Ten radial arms lock an autoclave's door. This part drives their inner ends: it turns 55 degrees to throw them and slides 18 mm to tighten them.

Depths run toward the door from the face on which the handwheel's nut bears.

- Nut: 35 mm sleeve through the part, 44 mm head on its front face.
- Arms: 12.7 mm thick, with 25 mm round eyes centred 35 mm deep on a 55 mm radius, every 36 degrees. Each swivels on a 6 mm hardened pin parallel to the axis.
- A separate plate behind the eyes, its front face 47.75 mm deep, holds the pins' other ends. It is 9.53 mm thick and has three M6 threads, evenly spaced on a 29 mm radius, one of them midway between two arms and 176 degrees from the lever.
- A 14.3 mm lever rod enters radially, 11 mm deep, 14 degrees from one arm.
- A 74 mm wheel boss turns 2 mm in front of the front face.
- Each eye pushes forward with up to 640 N.
- 120 a year.

The part is a thick flange with a core behind it, turned from stainless 304. The plate closes the other side, so the arms can be laid in before it is screwed on.

The flange is 138 mm across, which covers the eyes out to radius 67.5. It is 22.25 mm thick because of the lever: a 14.5 mm hole leaves about 4 mm of metal on each side. The same depth gives the pins reamed 5.97 mm press seats, 12 mm deep.

Behind it the 76 mm core is 25.5 mm long, so the 25 mm eyes have 0.5 mm to rock. As an arm skews, its inner corner swings at 14 mm about the pin and clears the core by 3 mm.

The wheel boss passes over the three screws, so their heads are sunk in counterbores 12.3 mm deep.

Ten arms push with 6.4 kN in all. On the nut's chamfered head that is about 15 MPa. A rounded 4 mm lip runs round the front.

CAD program (CadQuery, mm):

```python
"""Hub. z runs away from the door; the face on which the nut bears is at z = 143."""

from math import cos, radians, sin, tan
import cadquery as cq

PLATE_10 = 9.53
M6_CLEAR, M6_HEAD_ROOM = 6.6, 11
ARMS, FIRST_ARM = 10, 18
ARM_EYE = 25
PIN_R = 55
HUB_H = 108
PIN_D = 6
PIN_HOLE = 5.97
PIN_SEAT = 11
HUB_D, HUB_CORE, HUB_FRONT, HUB_RIM, HUB_RECESS = 138, 76, 143, 4, 124
HUB_GAP = ARM_EYE + 0.5
HUB_JOINT, HUB_FLANGE = HUB_H - HUB_GAP / 2, HUB_H + HUB_GAP / 2
HUB_BACK = HUB_JOINT - PLATE_10
HUB_SCREW_R, HUB_SCREWS, HUB_SCREW_L = 29, 3, 45
SLEEVE_D = 35
LEVER_HOLE = 14.5
LEVER_ANGLE = 184
LEVER_H = 132
LEVER_ROOT = 52


def polar(r, angle):
    return r * cos(radians(angle)), r * sin(radians(angle))


def rod(d, z0, z1):
    return cq.Workplane("XY", origin=(0, 0, z0)).circle(d / 2).extrude(z1 - z0)


def drilled(d, depth):
    """A blind hole along +z that ends in the drill's point."""
    return (
        cq.Workplane("XZ")
        .polyline([(0, -2), (d / 2, -2), (d / 2, depth), (0, depth + d / 2 / tan(radians(59)))])
        .close()
        .revolve(360, (0, 0), (0, 1))
        .val()
    )


HUB_SCREW_SEAT = HUB_BACK + HUB_SCREW_L

hub = (
    rod(HUB_D, HUB_FLANGE, HUB_FRONT + HUB_RIM)
    .faces(">Z").edges().fillet(HUB_RIM)
    .cut(rod(HUB_RECESS, HUB_FRONT, HUB_FRONT + HUB_RIM))
    .union(rod(HUB_CORE, HUB_JOINT, HUB_FLANGE))
    .cut(rod(SLEEVE_D, HUB_JOINT, HUB_FRONT))
)
hub = hub.edges(
    cq.selectors.BoxSelector(
        (-SLEEVE_D / 2 - 1, -SLEEVE_D / 2 - 1, HUB_FRONT - 1),
        (SLEEVE_D / 2 + 1, SLEEVE_D / 2 + 1, HUB_FRONT + 1),
        boundingbox=True,
    )
).chamfer(0.5)

# pin holes, from the back of the flange
pin_places = cq.Workplane("XY", origin=(0, 0, HUB_FLANGE)).polarArray(PIN_R, FIRST_ARM, 360, ARMS)
pin_drill = drilled(PIN_D - 0.2, PIN_SEAT + 2)
hub = hub.cut(pin_places.circle(PIN_HOLE / 2).extrude(PIN_SEAT + 1))
hub = hub.cut(pin_places.eachpoint(lambda place: pin_drill.moved(place), True))

# screw holes
hub = (
    hub.copyWorkplane(cq.Workplane("XY", origin=(0, 0, HUB_FRONT)))
    .polarArray(HUB_SCREW_R, 0, 360, HUB_SCREWS)
    .cboreHole(M6_CLEAR, M6_HEAD_ROOM, HUB_FRONT - HUB_SCREW_SEAT)
)

# lever hole, from the rim inward
lever = cq.Plane(
    origin=(*polar(HUB_D / 2, LEVER_ANGLE), LEVER_H),
    xDir=(0, 0, 1),
    normal=(*polar(-1, LEVER_ANGLE), 0),
)
hub = hub.cut(cq.Workplane(obj=drilled(LEVER_HOLE, HUB_D / 2 - LEVER_ROOT).moved(cq.Location(lever))))

result = hub
```
